The slow gear of a small drone's propeller drive, turning at up to 5,350 rpm. Heights count from the seat on the shaft's head, upward.
- Pinion: 9 teeth, module 0.3, 20 degrees, profile shift +0.35, nylon, axis 10.8 mm away, from −0.7 to 3.6. It comes in from above, after the wheel is in place.
- Reduction: 7 to 1.
- Shaft: knurl 1.6 mm across from 0 to 3.5; head 2.4 mm across below. The wheel goes on from the far end.
- Bearing above: lower face at 4.0, inner ring 2.7 mm outside. Leave 0.2 mm of play, and touch only that ring.
- Room: 21 mm across; floor at −1.1, motor mount from 4.0 up.
- Torque 5.4 mN m, 8.7 at peak; propeller thrust pulls the hub up with 0.5 N.
- Light and quiet, no lubrication.
- 400,000 a year.

Seven to one on 9 teeth gives 63. The pinion is shifted out by 0.35 module, so the wheel is shifted in by the same amount and the centres stay at 10.8 mm. The wheel is then 19.3 mm across.

Peak tooth load is 8.7 / 9.45 = 0.9 N, well within reach of moulded acetal, which also runs dry against nylon. The teeth are 2 mm wide and stand well inside the pinion's length, so end play never shortens the contact.

A solid disc would add weight, so the rim is joined to a 4 mm hub by six spokes, 1.2 mm wide and 1.2 mm thick.

The 1.53 mm bore presses onto the 1.6 mm knurl, with a lead-in at the bottom where it meets the knurl. The hub's top narrows to 2.6 mm, so thrust lands only on the bearing's inner ring. The teeth are chamfered on their upper side to guide the pinion in.

CAD program (build123d, mm):

```python
"""Gear wheel. z points up; the seat on the shaft's head is at z = -14, and the bearing's lower face at TUBE_BOTTOM."""

import math
from functools import cache
from build123d import *

DRAFT = 1
MODULE = 0.3
WHEEL_TEETH = 63
SHIFT = 0.35
BACKLASH = 0.1
TUBE_BOTTOM = -10
END_PLAY, NOSE_D, LEAD_IN = 0.2, 2.6, 0.3  # END_PLAY: between the hub's top and the bearing
WHEEL_HUB_Z, WHEEL_Z, WHEEL_W, WHEEL_HUB_D, WHEEL_RIM_BORE, SPOKES = -14, -13, 2, 4, 16, 6
TOOTH_LEAD = 0.5
KNURL_D = 1.6
UP = (Align.CENTER, Align.CENTER, Align.MIN)


def post(d, start, end, draft=DRAFT):
    """A round post or core pin, d across at start, that widens toward end."""
    with BuildPart() as body:
        with BuildSketch(Plane.XY.offset(start)):
            Circle(d / 2)
        extrude(amount=abs(end - start), dir=(0, 0, math.copysign(1, end - start)), taper=-draft)
    return body.part


def gear_outline(teeth, shift, tip):
    """Involute teeth of 20 degrees, one of them on +x."""
    pitch, pressure = MODULE * teeth / 2, math.radians(20)
    base, root = pitch * math.cos(pressure), pitch - MODULE * (1.35 - shift)
    thick = MODULE * (math.pi / 2 + 2 * shift * math.tan(pressure)) - BACKLASH / 2

    def half_angle(radius):
        angle = math.acos(min(base / radius, 1))
        return thick / (2 * pitch) + math.tan(pressure) - pressure - math.tan(angle) + angle

    def at(radius, angle):
        return radius * math.cos(angle), radius * math.sin(angle)

    foot, step = max(base, root), 2 * math.pi / teeth
    with BuildSketch() as sketch:
        with BuildLine():
            for k in range(teeth):
                for side in (1, -1):
                    ThreePointArc(*[at(r, k * step + side * half_angle(r)) for r in (foot, (foot + tip) / 2, tip)])
                    if root < base:
                        Line(at(root, k * step + side * half_angle(base)), at(base, k * step + side * half_angle(base)))
                Line(at(tip, k * step - half_angle(tip)), at(tip, k * step + half_angle(tip)))
                Line(at(root, k * step + half_angle(foot)), at(root, (k + 1) * step - half_angle(foot)))
        make_face()
    return sketch.sketch


@cache
def make_gear_wheel():
    hub_top, top, tip, bore = TUBE_BOTTOM - END_PLAY, WHEEL_Z + WHEEL_W, MODULE * (WHEEL_TEETH / 2 + 1 - SHIFT), KNURL_D - 0.07
    with BuildPart() as wheel:
        extrude(gear_outline(WHEEL_TEETH, -SHIFT, tip).moved(Pos(0, 0, WHEEL_Z)), amount=WHEEL_W)
        add(post(2 * (tip - TOOTH_LEAD), top, WHEEL_Z, 45), mode=Mode.INTERSECT)  # the teeth are chamfered where the pinion comes in
        Hole(WHEEL_RIM_BORE / 2)
        with BuildSketch(Plane.XY.offset(WHEEL_Z)):
            with PolarLocations(0, SPOKES // 2):
                Rectangle(WHEEL_RIM_BORE + 0.6, 1.2)
        extrude(amount=WHEEL_W - 0.8)
        with Locations((0, 0, WHEEL_HUB_Z)):
            Cylinder(WHEEL_HUB_D / 2, hub_top - 0.4 - WHEEL_HUB_Z, align=UP)
        add(post(NOSE_D, hub_top, hub_top - 0.4, 30))
        Hole(bore / 2)
        add(post(bore, WHEEL_HUB_Z + LEAD_IN, WHEEL_HUB_Z, 35), mode=Mode.SUBTRACT)
    return wheel.part


result = make_gear_wheel()
```
